Keep hands out of a pinion that rolls along a fixed chain rack. It sits in a box on a lifting carriage, open toward the outside and underneath; there are four such boxes per machine, eight a year.

From the pinion's axis: the teeth reach 84 mm, and the box is 150 mm high above and below. The mast's guide face, which carries the rack, is 90.5 mm away on one side, and a mast flange begins at 155.5 mm. On the other side the box's face plate lies from 94.5 to 109.5 mm. Its 15 mm edge is the only solid place to hold anything. The shaft's end stops 31 mm short of the open side. Measured in from that side, the mast's guide begins at 40 mm and the rack, which stands 37 mm off the guide face, at 47.5 mm; a wall closes the box at 119 mm. The lid on top stops 45 mm short of the guide face.

Someone may lean on the guard with 100 N. It must come off for greasing and never touch the mast.

A flat S235 sheet, laser-cut, closes the whole side. It is 300 mm high, like the box, and 250 mm wide. That reaches 47 mm past the guide face, so the mesh is hidden from the side, and still leaves 18 mm to the mast flange.

Only the face plate's edge can hold it, so two M8 screws go through 9 mm holes near one vertical edge, and the far edge stands free. That makes stiffness the question. At 4 mm thick, 100 N spread along the free edge, 232 mm from the face plate, bends it about 1.2 mm. That takes the whole height as clamped, but the two screws are only 150 mm apart. With just that width at work it bends about 2.5 mm, and a hand on the lower free corner, 190 mm below the screws' middle, adds some 3 mm of twist: about 6 mm in all. The shaft's end is 31 mm away.

For stiffness alone, that edge needs no lip. Two screws out and the pinion is open for grease.

As drawn, the sheet guards only the side. From below, a hand fits through the 119 mm between sheet and wall and reaches the mesh, and the lid leaves a 45 mm gap beside the rack. Past the free edge, a hand sliding along the mast finds 40 mm between sheet and guide. Before it is made, the sheet needs a flange folded inward along its top and its bottom edge, 115 mm deep from the open side, ending 2 mm short of the face plate and cut to pass the rack and the guide with 8 mm to spare. The free edge needs one too, folded inward over its whole height and 32 mm deep from the open side, which leaves the same 8 mm to the guide: more than the 6 mm that even the flat sheet bends. Over the folds it is then 298 mm high, to slip under the lid.

The part in CadQuery (millimetres):

```python
"""Upper box cover, drawn lying flat: x runs from the mast toward the face plate, y runs up.

The origin is the plate's middle, level with the pinion's axis and 12.5 mm from it toward the mast.
CAR_Y and BOX_COVER_Y are measured from the middle of the machine.
"""

import cadquery as cq

CLEAR = {5: 5.5, 6: 6.6, 8: 9, 10: 11, 12: 13.5, 16: 17.5, 20: 22, 22: 22.3, 24: 25, 25: 25.5}
CAR_Y = 640
GIRDER_W = 140
BAY_Y = CAR_Y - GIRDER_W
BOX_H = 300
BOX_T = 15
BOX_COVER = (250, 4)
BOX_COVER_Y = 378
COVER_SCREW_Z = (-35, 115)


def plate(length, width, thickness, *holes):
    """A rectangular plate about its middle; holes are (diameter, places)."""
    piece = cq.Workplane("XY").box(length, width, thickness)
    for d, places in holes:
        piece = piece.faces(">Z").workplane(origin=(0, 0, 0)).pushPoints(places).hole(d)
    return piece


result = plate(BOX_COVER[0], BOX_H, BOX_COVER[1], (CLEAR[8], [(BAY_Y - BOX_T / 2 - BOX_COVER_Y, z) for z in COVER_SCREW_Z]))
```
